Needed: 200 a year of the wall that closes the rope hoist of an outdoor climbing robot and carries its rope-pressing lever and travel sensor.

Positions are from the drive shaft's axis, U toward the idler and V away from the deck.

- 6004 bearing (42 × 12 mm) at 0, 0, flush with the inner face.
- Idler pin, 20 mm, at U 85, V 0, 5 mm into the inner face. Rope pull draws pin and bearing together with up to 5.5 kN.
- Deck at V −26; M6 screws from below at U −35, 29, 137.
- Lever pivot, M6, at U 35, V 51.5; its 4 mm stop pin at U 51, V 46.5; its 4 mm spring anchor at U −27, V −13.
- Sensor M8 × 1 at U 57.5, V 0.
- Rope guides: M4-size screws at U 47, V ±22 and U 125, V ±14. Rope fork: M4 at U 140, V 34 and 44.
- A motor fills the space beyond U −50. A 14 mm roller hub crosses above the wall at U 0, V 55.5, and moves 3.7 mm each way.

Two neighbours shape the outline. The front edge stops at U −45, 5 mm short of the motor. The top is cut down to V 41 under the roller's hub, whose lowest point is V 44.8; then it rises to V 60 to give the lever's pivot a wall above its thread.

The plate is 7075-T6, 15 mm thick: 12 mm for the bearing and 3 mm for the lip that stops it. The pin's seat has about 4 mm of contact, so 5,500 N / (20 × 4 mm) = 69 MPa.

It is milled, with bearing and pin seats cut from the inner face in one clamping, since their distance sets the rope's path. The holes for stop pin and spring anchor are reamed to 4 mm and go right through, so the pins are pressed in from outside. The anchor's hole keeps 7 mm of metal to the bearing seat. The sensor has its own thread in the wall, so a nut only locks it. Anodising protects the faces.

CAD program (OpenSCAD, mm):

```openscad
// Left cheek, the hoist's wall, in the robot's coordinates: U is Y - 205 and V is Z - 158. The inner face is at X -42, the outer one at X -57.

$fn = 96;

DECK_TOP = 132;
SHEAVE_Y = 205;
IDLER_Y = 290;
HOIST_Z = 158;
LEFT_CHEEK = -42;  // inner face
CHEEK_T = 15;
CHEEK_SCREWS = [170, 234, 342];
EXIT_Y = 345;
FORK_SCREWS_Z = [192, 202];
PINCH_PIVOT = 240;
PINCH_Z = 209.5;
PINCH_HOOK = [178, 145];
LEVER_STOP = [16, -5];
SENSOR_PCD = 55;
SHROUD_SCREWS = [[252, 22], [330, 14]];  // y, and z from the wheels' axes
SIDES = [1, -1];
CLEAR_M4 = 4.5;
STOP_PIN_AT = [PINCH_PIVOT, PINCH_Z] + LEVER_STOP;
ARC_STEPS = 24;
eps = 0.01;

function unit(v) = v / norm(v);

// Points of the arc that rounds b.
function corner(a, b, c, radius) =
    let (
        u = unit(a - b),
        v = unit(c - b),
        half = acos(u * v) / 2,
        centre = b + unit(u + v) * radius / sin(half),
        start = b + u * radius / tan(half) - centre,
        from = atan2(start[1], start[0]),
        sweep = sign(cross(-u, v)) * (180 - 2 * half)
    )
    [for (k = [0 : ARC_STEPS])
        centre + radius * [cos(from + sweep * k / ARC_STEPS), sin(from + sweep * k / ARC_STEPS)]];

// A face inside the corners [x, y, radius].
module outline(points) {
    n = len(points);
    spots = [for (p = points) [p[0], p[1]]];
    polygon([for (k = [0 : n - 1])
        each corner(spots[(k + n - 1) % n], spots[k], spots[(k + 1) % n], points[k][2])]);
}

module cheek_face() {
    outline([
        [160, DECK_TOP, 2], [160, 199, 14], [218, 199, 8],
        [228, 218, 8], [270, 218, 8], [300, 214, 20], [352, 214, 8], [352, DECK_TOP, 2]
    ]);
}

// A hole up from z = 0, with a 45 degree lead-in where sink is given.
module bore(d, depth, sink = 0) {
    translate([0, 0, -eps]) cylinder(d = d, h = depth + eps);
    if (sink > 0)
        translate([0, 0, -eps])
            cylinder(d1 = sink + 2 * eps, d2 = d, h = (sink - d) / 2 + eps);
}

// A tapped hole at its major diameter, with the core hole three pitches deeper.
module tapped(size, depth, pitch) {
    bore(size, depth);
    bore(size - pitch, depth + 3 * pitch);
}

// Places at [y, z] on the inner face, heading outwards.
module from_inside(at) {
    translate([LEFT_CHEEK, at[0], at[1]]) rotate([0, -90, 0]) children();
}

// Places at [y, z] on the outer face, heading inwards.
module from_outside(at) {
    translate([LEFT_CHEEK - CHEEK_T, at[0], at[1]]) rotate([0, 90, 0]) children();
}

module cheek_seats() {
    // 6004 bearing seat
    from_inside([SHEAVE_Y, HOIST_Z]) bore(41.98, 12, sink = 42.98);
    // shaft's way
    from_inside([SHEAVE_Y, HOIST_Z]) bore(36, CHEEK_T + 1);
    // idler pin's seat
    from_inside([IDLER_Y, HOIST_Z]) bore(20, 5.2, sink = 21);
}

module cheek_bores() {
    for (z = FORK_SCREWS_Z)
        from_inside([EXIT_Y, z]) bore(CLEAR_M4, CHEEK_T + 1);
    for (y = CHEEK_SCREWS)
        translate([LEFT_CHEEK - CHEEK_T / 2, y, DECK_TOP]) tapped(6, 13, pitch = 1);
    // M8 x 1 sensor, IEC 60947-5-2
    from_inside([IDLER_Y - SENSOR_PCD / 2, HOIST_Z]) tapped(8, CHEEK_T + 3, pitch = 1);
    for (half = SIDES, screw = SHROUD_SCREWS)
        from_inside([screw[0], HOIST_Z + half * screw[1]]) bore(CLEAR_M4, CHEEK_T + 1);
    from_inside([PINCH_PIVOT, PINCH_Z]) tapped(6, CHEEK_T + 2, pitch = 1);
    for (at = [STOP_PIN_AT, PINCH_HOOK])
        from_outside(at) bore(4, CHEEK_T + 1, sink = 4.8);
}

difference() {
    translate([LEFT_CHEEK - CHEEK_T, 0, 0])
        rotate([90, 0, 90])
            linear_extrude(CHEEK_T) cheek_face();
    cheek_seats();
    cheek_bores();
}
```
